This is the bottom half of a small rack climate probe, 20,000 a year. Datum: middle of the underside, x along the cable side, y to the rear, z up, in mm.

- The upper shell's rim is 62 x 35, corners R4.5, at z 14.4. Its rebate starts 1.15 inside that outline and is 2 deep, with a 4 wide key at the rear, x 24.
- The circuit board (56 x 29.6 x 1.6) lies at z 6, with 2 mm locating holes at (-25, 12) and (16, 3). Screws ST2.2 x 19 pass up through it at (±24, 0).
- A jack 15.2 wide, centred on x -11, fills z 7.6 to 20 at the front.
- Wires enter in front at x 2.5, 7.5, 12.5 and 17.5, z 9 to 14.
- The probe hangs on a 3 mm screw, head 5.6 x 2.4, any side up. Leads reach down to z 5 and the jack's two posts to z 4.3, none within 5 mm of (-3, 6). The posts are at (-16.7, -9.5) and (-5.3, -9.5). The leads are at y -3.1 and -0.6 from x -15.4 to -6.6, at y -8.7 in line with the four wires, at (0.5, 1.6) and (3.1, 1.6), and at y 11.5 from x 14.6 to 22.2.

A cable tug puts 50 N forward on the board. Indoor, 0 to 60 °C, flame class V-0.

Half a case with this much detail, 20,000 times a year, is an injection moulding, in ABS V0. I want no slides, so the jack's window and the four wire windows run out through the joint.

The lip stands 2.3 mm high and 0.15 mm inside the rebate, with a gap for the key. Bosses, posts and five ribs bear the board at z 6. Two 1.8 mm pegs place it within 0.1 mm. If a tug overcomes the screws, the pegs take it first, and the front wall stops the board about 0.2 mm ahead if they bend. The screw heads sit in recesses 4.4 mm deep.

For hanging I cut a cross at (-3, 6), away from the leads. The head passes its wide middle, and the floor rises at 10 degrees along each arm until it wedges. A hood at 4.3 mm keeps the head 0.7 mm below the lead tips. The slot's flanks lean 3 degrees, so the mould's halves can shut on them and form the hood.

The model, in CadQuery:

```python
"""Lower shell."""

from math import radians, tan
import cadquery as cq

LENGTH, DEPTH, HALF_H, REVEAL = 62, 35, 14.1, 0.3
CORNER_R, EDGE_R, DRAFT = 4.5, 1, 2
WALL, RIM, INNER_DRAFT, INNER_R, RIB, RIB_DRAFT = 2, 2.4, 0.5, 0.5, 1.4, 0.5
SKIRT, LIP_PLAY, REBATE = 1.15, 0.15, 2
LIP_H = REVEAL + REBATE  # the lip seats in the rebate, and the reveal is only a groove outside it
KEY_X, KEY_W = 24, 4  # the upper shell's key, which enters a gap in the lip
JACK_X = -11
JACK_WINDOW_Z = 7.3
JACK_WINDOW_W = 15.6
WIRE_WINDOW_W, WIRE_WINDOW_H, WINDOW_DRAFT = 3.5, 5, 1
SHUT_OFF = 3
FRONT_RIBS, REAR_RIBS, RIB_REACH = (JACK_X, 5, 15), (-15, 5), 4
HANG_AT, HANG_ENTRY, HANG_W, HANG_L = (-3, 6), 6.8, 3.5, 16
HOOD_Z, HOOD_LEG = 4.3, 1.7  # a hood bridges the slot and keeps the head off the board
RAMP_R, RAMP_ANGLE = 7.5, 10  # the floor rises along each arm until it wedges the head
SCREWS = [(-24, 0), (24, 0)]
SCREW_HOLE = 2.5
SEAT_Z, SEAT_D, SEAT_BOSS_D = 4.4, 4.6, 6.8
BOARD_Z = 6
PEGS = [(-25, 12), (16, 3)]
PEG_D = 1.8
PEG_H = 2.2
PEG_LEAD = 0.3
PEG_POST = 3.2
POLES, POLE_PITCH, TERMINAL_AT = 4, 5, (10, -8.7)
POLE_X = [(k - (POLES - 1) / 2) * POLE_PITCH for k in range(POLES)]


def outline(z, inset=0):
    """The case's plan at height z, set in from the outside at the joint."""
    plan = (
        cq.Sketch()
        .rect(LENGTH - 2 * inset, DEPTH - 2 * inset)
        .vertices()
        .fillet(CORNER_R - inset)
    )
    return cq.Workplane("XY", origin=(0, 0, z)).placeSketch(plan)


def notch(x, width, foot, mouth):
    """A window in the front wall, from its foot out through the joint."""
    flare = abs(mouth - foot) * tan(radians(WINDOW_DRAFT))
    return (
        cq.Workplane("XZ", origin=(x, -DEPTH / 2, 0))
        .polyline([
            (-width / 2, foot),
            (width / 2, foot),
            (width / 2 + flare, mouth),
            (-width / 2 - flare, mouth),
        ])
        .close()
        .extrude(-2 * WALL)
    )


def key(width, foot, mouth):
    """A notch's shape in the rear wall: the upper shell's key, and the gap for it in the lip."""
    return notch(-KEY_X, width, foot, mouth).rotate((0, 0, 0), (0, 0, 1), 180)


def cross(length, height):
    """The hanging slot's shape; the mould's halves shut on its flanks."""
    plan = (
        cq.Sketch()
        .rect(HANG_ENTRY, HANG_ENTRY, angle=45)
        .rect(length, HANG_W)
        .rect(HANG_W, length)
        .clean()
    )
    return (
        cq.Workplane("XY", origin=(*HANG_AT, 0))
        .placeSketch(plan)
        .extrude(height, taper=SHUT_OFF)
    )


def lower_outside():
    """The lower shell before it is hollowed."""
    tub = (
        outline(0, HALF_H * tan(radians(DRAFT)))
        .extrude(HALF_H, taper=-DRAFT)
        .faces("<Z")
        .edges()
        .fillet(EDGE_R)
    )
    # hanging slot and screw seats
    seats = cq.Workplane("XY").pushPoints(SCREWS).circle(SEAT_D / 2).extrude(SEAT_Z, taper=RIB_DRAFT)
    holes = (
        cq.Workplane("XY", origin=(0, 0, SEAT_Z))
        .pushPoints(SCREWS)
        .circle(SCREW_HOLE / 2)
        .extrude(BOARD_Z - SEAT_Z)
    )
    return tub.cut(cross(HANG_L, HOOD_Z)).cut(seats).cut(holes)


room = outline(WALL, RIM + (HALF_H - WALL) * tan(radians(INNER_DRAFT))).extrude(
    HALF_H + LIP_H - WALL, taper=-INNER_DRAFT
)
# bosses, posts and ribs that bear the board
rib_y = DEPTH / 2 - WALL - RIB_REACH / 2
spread = BOARD_Z * tan(radians(RIB_DRAFT))  # their growth from the board down to z = 0
bearers = (
    cq.Workplane("XY")
    .pushPoints(SCREWS)
    .circle(SEAT_BOSS_D / 2 + spread)
    .pushPoints(PEGS)
    .circle(PEG_POST / 2 + spread)
    .pushPoints([(x, -rib_y) for x in FRONT_RIBS] + [(x, rib_y) for x in REAR_RIBS])
    .rect(RIB + 2 * spread, RIB_REACH + 2 * spread)
    .extrude(BOARD_Z, taper=RIB_DRAFT)
)
room = room.cut(bearers).faces("<Z").edges().fillet(INNER_R)
# the hanging slot's ramp and hood
ramp_h = RAMP_R * tan(radians(RAMP_ANGLE))
ramp = cq.Workplane(
    obj=cq.Solid.makeCone(0, RAMP_R, ramp_h, pnt=cq.Vector(*HANG_AT, WALL - ramp_h))
)
room = room.union(ramp).cut(cross(HANG_L + 2 * HOOD_LEG, BOARD_Z))

pegs = (  # they place the board
    cq.Workplane("XY", origin=(0, 0, BOARD_Z))
    .pushPoints(PEGS)
    .circle(PEG_D / 2)
    .extrude(PEG_H)
    .faces(">Z")
    .edges()
    .chamfer(PEG_LEAD)
)

lip = outline(HALF_H, SKIRT + LIP_PLAY).extrude(LIP_H, taper=RIB_DRAFT)
shell = lower_outside().union(lip).cut(room).union(pegs)
shell = shell.cut(notch(JACK_X, JACK_WINDOW_W, JACK_WINDOW_Z, HALF_H + LIP_H))
for x in POLE_X:
    shell = shell.cut(notch(TERMINAL_AT[0] + x, WIRE_WINDOW_W, HALF_H - WIRE_WINDOW_H, HALF_H + LIP_H))
shell = shell.cut(key(KEY_W + 2 * LIP_PLAY, HALF_H, HALF_H + LIP_H))

result = shell
```
